A gearmotor of 10 N·m at 30 rpm, and about 20 N·m when stalled, must turn a spring's cam shaft at a quarter of its speed through this gear. The wheel on that shaft has 88 teeth of module 1.5 and 20°, and from the motor's mounting face it lies between 8 and 20 mm, at a centre distance of 82.5. The motor's 12 mm shaft ends at 30 with a 4 mm cross hole at 26, a cam sweeps past at 31, and the motor should come out with its gear on through a 37 mm hole in a plate that reaches from 0 to 4; 600 a year, one each.

A quarter of the speed from an 88-tooth wheel means 22 teeth, and their 36 mm tip circle passes the plate's hole with 0.5 mm all round.

The teeth are 16 mm wide and cover the wheel's 12 mm by 2 mm on both sides, so small errors in position cost no contact. At 20 N·m the tooth force is 20 / 0.0165 = 1,212 N. Over 12 mm that bends a tooth with 1,212 / (12 × 1.5 × 0.33) = 204 MPa, which C45 bears at this slow speed without hardening.

A hub of 24 mm diameter and 8 mm length carries the cross hole clear of the teeth. It points away from the motor and ends level with the shaft, 1 mm short of the cam. The blank is turned and reamed, and the teeth are hobbed.

CAD program (build123d, mm):

```python
"""Pinion. z = 0 is the hub's free end, 30 from the motor's mounting face, and z runs toward the motor."""

from math import acos, cos, degrees, pi, radians, sin, tan
from build123d import *

def polar(radius, angle, centre=(0, 0)):
    return centre[0] + radius * cos(radians(angle)), centre[1] + radius * sin(radians(angle))


MODULE = 1.5
PINION_TEETH = 22
BACKLASH = 0.12
MOTOR_SHAFT = 12
PINION_HUB = 8
PINION_T = 16
PINION_PIN = 4
O = (0, 0)


def discs(d, points=(O,), plane=Plane.XY):
    with BuildSketch(plane) as sketch:
        with Locations(*points):
            Circle(d / 2)
    return sketch.sketch


def annulus(d, bore):
    with BuildSketch() as sketch:
        Circle(d / 2)
        Circle(bore / 2, mode=Mode.SUBTRACT)
    return sketch.sketch


def gear_outline(teeth, z):
    """Involute spur teeth of 20 degrees, the first on +x."""
    pitch, pressure = MODULE * teeth / 2, radians(20)
    base, root, tip = pitch * cos(pressure), pitch - 1.25 * MODULE, pitch + MODULE
    start = max(base, root)

    def half(radius):
        roll = acos(base / radius)
        return degrees((pi * MODULE / 2 - BACKLASH) / (2 * pitch) + tan(pressure) - pressure - tan(roll) + roll)

    with BuildLine() as tooth:
        for side in (-1, 1):
            ThreePointArc(*[polar(r, side * half(r)) for r in (start, pitch, tip)])
            if root < start:
                Line(*[polar(r, side * half(start)) for r in (root, start)])
        CenterArc(O, tip, -half(tip), 2 * half(tip))
        CenterArc(O, root, half(start), 360 / teeth - 2 * half(start))
    with BuildSketch(Plane.XY.offset(z)) as sketch:
        make_face([edge.rotate(Axis.Z, 360 * k / teeth) for k in range(teeth) for edge in tooth.edges()])
    return sketch.sketch


def cross_hole(d, z, arm):
    """Square to the shaft and to the direction at this angle from +x."""
    return discs(d, plane=Plane((0, 0, z), z_dir=polar(1, arm + 90)))


def pinion_blank(rim):
    with BuildPart() as blank:
        extrude(annulus(2 * MOTOR_SHAFT, MOTOR_SHAFT), PINION_HUB)
        extrude(Plane.XY.offset(PINION_HUB) * annulus(rim, MOTOR_SHAFT), PINION_T)
    return blank.part


with BuildPart() as pinion:
    add(pinion_blank(MODULE * (PINION_TEETH - 3)))
    extrude(gear_outline(PINION_TEETH, PINION_HUB), PINION_T)
    Hole(MOTOR_SHAFT / 2)
    extrude(cross_hole(PINION_PIN, PINION_HUB / 2, 0), MOTOR_SHAFT, both=True, mode=Mode.SUBTRACT)

result = pinion.part
```
